At the root of each digit of a pneumatic glove, the end of a silicone tube sits in a rigid cap. I need a part that keeps it there, airtight, for the glove's life.

The datum is the socket's floor. The socket is 11.3 mm across there and 11.7 mm at its mouth, 6.75 mm further out. The rubber's end stands 0.3 mm off the floor. It has a 10.1 mm bore and is 11.4 mm outside at its end, growing to 11.8 mm over 6.8 mm, where thin folds begin. Socket diameters vary by ±0.07 mm and rubber diameters by ±0.14 mm.

Air runs through the middle to a 2.2 mm passage and must not be throttled. Pressure reaches 150 kPa; vacuum tugs the rubber outward with up to 5 N. Plan for 150,000 a year.

The rubber is only about 0.7 mm thick, so the surest seal is to clamp it from inside against the socket. This ring is pushed in with the rubber and does that with one ridge.

The ridge is 10.5 mm across with a 1 mm land, starting 2 mm from the tail. It leaves 0.48 mm for 0.72 mm of rubber, a squeeze of a third. With the ridge held to ±0.07 mm and every size at its worst, about 0.03 mm of squeeze remains, so it still bites.

Either side of the ridge the ring is smaller than the bore, and its front slopes down to 9.6 mm to enter easily. At 6 mm long it stops short of the folds. A wall of about 1 mm beside the ridge leaves a hole of nearly 8 mm for the air.

Acetal is stiff and slides in well. The mould parts round the ridge, so both slopes release.

The model, in CadQuery:

```python
"""Root ferrule. Its tail, at x = 0, lies flush with the rubber's end, 0.3 mm off the socket's floor; x points out of the socket, toward the folds."""

import cadquery as cq

SPIGOT_BORE = 10.1
FERRULE_L = 6
FERRULE_WALL = 1.1
FERRULE_TAIL = 2
FERRULE_LAND = 1
FERRULE_BITE = 0.2


def turned(profile):
    """A solid of revolution about x through points (x, diameter)."""
    return (
        cq.Workplane("XY")
        .polyline([(x, d / 2) for x, d in profile])
        .close()
        .revolve(360, (0, 0, 0), (1, 0, 0))
    )


bore = SPIGOT_BORE

crest, inside = bore + 2 * FERRULE_BITE, bore - 2 * FERRULE_WALL
outside = [(0, bore - 0.3), (FERRULE_TAIL - 0.4, bore - 0.2), (FERRULE_TAIL, crest), (FERRULE_TAIL + FERRULE_LAND, crest), (FERRULE_L - 1.5, bore - 0.2), (FERRULE_L, bore - 0.5)]

result = turned([*outside, (FERRULE_L, inside - 0.2), (0, inside)])
```
